The rear cover of a humanoid robot's egg-shaped head comes off from behind for service. Measured from the neck's axis and the head's lower edge, the front cover ends on an upright plane 33 mm behind the axis, and the rear must carry on its outline: a body of revolution with a radius of 70 mm at the bottom, 104 at 81 mm height, 95 at 143, 73 at 203, and closed at 262. A metal bracket inside has its rear face on that same plane, with M4 nuts 24 mm to each side at heights of 79 and 145 mm. The neck enters from below. It sees only handling, a hand's push of about 30 N, and damp cloths. Yearly number: 24.

A double-curved shell at 24 a year suits sintered PA12, sanded and painted. A 2.5 mm wall, which thins to about 2.2 mm over the lowest 30 mm, is enough for handling and keeps the turning head light. The bottom stays open for the neck.

The fixing is the real question, because the bracket lies about 60 to 70 mm in front of the shell's rear surface. Four tubes, 13 mm outside, run forward from the shell to the bracket. Each has an 8.5 mm well for an M4 cap screw and its key, and ends in a 3 mm floor with a 4.5 mm hole. The screw clamps only that floor against the metal, so a short screw does and the shell isn't squeezed.

The tubes end exactly on the bracket's plane, while the shell's edge stands 1 mm back from it. So the cover seats on its four tubes and not on the front cover's painted edge. Paint adds about 0.1 mm to each of the two edges and each sintered shell may stray by 0.3 mm, 0.8 mm in all: a step of 0.1 mm would fall 0.7 mm short, while 1 mm leaves 0.2 mm open at worst. It is printed with its rear upward.

The model, in FreeCAD:

```python
"""Head back. Heights count from the floor the robot stands on: the head's lower edge lies at z = 1137. The neck's axis is the z axis, and the rear looks toward +y."""

import FreeCAD as App
import Part
from FreeCAD import Vector

BACK = Vector(0, 1, 0)
SIDES = (1, -1)  # left, right

CLEAR = {2.5: 2.7, 3: 3.4, 4: 4.5, 5: 5.5, 6: 6.6}
WALL = 3
WELL_D = 8.5
WELL_BOSS = 13
HEAD_Z = 1137
HEAD_FOOT = 70
HEAD_WALL = 2.5
HEAD_EGG = [(76, 1167), (88, 1181), (100, 1199), (104, 1218), (101, 1250), (95, 1280), (86, 1310), (73, 1340), (57, 1365), (35, 1387), (0, 1399)]  # radius, height
HEAD_SPLIT = 33
HEAD_GAP = 1  # the seam to the front cover takes up paint on both edges and what two sintered shells scatter, 0.8 in all
HEAD_SCREW_X = 24
HEAD_BACK_Z = (1216, 1282)
HEAD_BACK_SCREWS = [(side * HEAD_SCREW_X, z) for z in HEAD_BACK_Z for side in SIDES]


def rod(at, way, d, long):
    return Part.makeCylinder(d / 2, long, Vector(*at), way)


def spline(points, start, end):
    curve = Part.BSplineCurve()
    curve.interpolate(Points=points, InitialTangent=start, FinalTangent=end)
    return curve


def head_body(wall=0):
    egg = spline([Vector(r, 0, z) for r, z in HEAD_EGG], Vector(1, 0, 1.1), Vector(-1, 0, 0))
    length = egg.length()
    points = []
    tangents = []
    for k in range(25):
        point, tangent = egg.getD1(egg.parameterAtDistance(length * k / 24))
        tangent.normalize()
        points.append(point + Vector(-tangent.z, 0, tangent.x) * wall)
        tangents.append(tangent)
    points[-1].x = 0  # the crown lies on the axis

    outline = spline(points, tangents[0], tangents[-1]).toShape()
    foot = Vector(HEAD_FOOT - wall, 0, HEAD_Z - bool(wall))
    rest = Part.makePolygon([points[-1], Vector(0, 0, foot.z), foot, points[0]])
    profile = Part.Face(Part.Wire([outline] + rest.Edges))
    return profile.revolve(Vector(0, 0, 0), Vector(0, 0, 1), 360)


wells = Part.makeCompound([rod((x, HEAD_SPLIT, z), BACK, WELL_BOSS, 80) for x, z in HEAD_BACK_SCREWS])
wells = wells.common(head_body(1))

head = head_body().cut(head_body(HEAD_WALL))
head = head.common(Part.makeBox(300, 150, 300, Vector(-150, HEAD_SPLIT + HEAD_GAP, HEAD_Z - 10)))
head = head.fuse(wells.Solids).removeSplitter()

bores = []
for x, z in HEAD_BACK_SCREWS:
    bores.append(rod((x, HEAD_SPLIT, z), BACK, CLEAR[4], WALL))
    bores.append(rod((x, HEAD_SPLIT + WALL, z), BACK, WELL_D, 80))

result = head.cut(bores).removeSplitter()
Part.show(result)
```
